A little clasp on a wooden box has a hasp that must stay shut, and also stay swung back, by itself. The spring that does it sits in a folded steel box, 6.4 mm wide inside and open toward the wooden rail.

Sizes are from the rail's rim (down) and its face (out). The inside of the box's front is 5.0 mm out and ends 20.5 mm down. A 1.5 mm rivet crosses the box 13.8 mm down and 2.5 mm out. The hasp's pin is 3.5 mm down and 3.6 mm out. On it, outside the box, turn two cams, from 4.2 to 5.0 mm either side of the middle, with a 2.3 mm radius and flats 1.7 mm from the axis. Openings 12 mm across, from 2.0 to 6.1 mm down, lead to them. About 20 N should press on the cams when shut. Thousands of swings; 30,000 springs a year.

The box already offers three supports, so the spring can be flat: its tail bears on the front, its middle on the rivet and its end on the cams. It needs no bends, and is blanked from tempered spring strip, then phosphated and oiled.

It is a T, 18 mm long. Arms 11 mm across pass through the openings and cover both cams. The body is 6 mm wide at the rivet, 0.2 mm clear of the box on each side, and tapers to 2.5 mm at the arms so that it bends evenly.

Thickness is 0.7 mm. I estimate 23 N on the cams when shut and 44 N on their round. The arms press 10 mm from the rivet, so the stress there is 44 x 10 / (6 x 0.7² / 6) = 900 MPa, against about 1,400 for the strip. Scatter in the holes may raise it to 1,200, so life is to be tested. Corners are rounded to 0.5 mm.

CAD program (CadQuery, mm):

```python
"""Clasp spring. Drawn free: the cams bend its arms back by 0.5 when the hasp is shut, and by 1 as it swings."""

import cadquery as cq

ROOT_R = 0.5
SPRING_L, SPRING_T = 18, 0.7
SPRING_TAIL, SPRING_W, SPRING_NECK = 5, 6, 2.5
ARMS_W, ARMS_L = 11, 3.5
FULCRUM = 6.5


def both_sides(rows):
    """An outline that is symmetric about x = 0, from its right half."""
    return [*rows, *((-x, y) for x, y in reversed(rows))]


def spring_outline():
    """As (along, across), from the tail; it tapers, so that it bends evenly."""
    neck = SPRING_L - ARMS_L
    half = [(SPRING_TAIL / 2, 0), (SPRING_W / 2, FULCRUM), (SPRING_NECK / 2, neck), (ARMS_W / 2, neck), (ARMS_W / 2, SPRING_L)]
    return [(along, across) for across, along in both_sides(half)]


spring = (
    cq.Workplane("XY")
    .polyline(spring_outline())
    .close()
    .extrude(SPRING_T)
    .edges("|Z")
    .fillet(ROOT_R)
)

result = spring
```
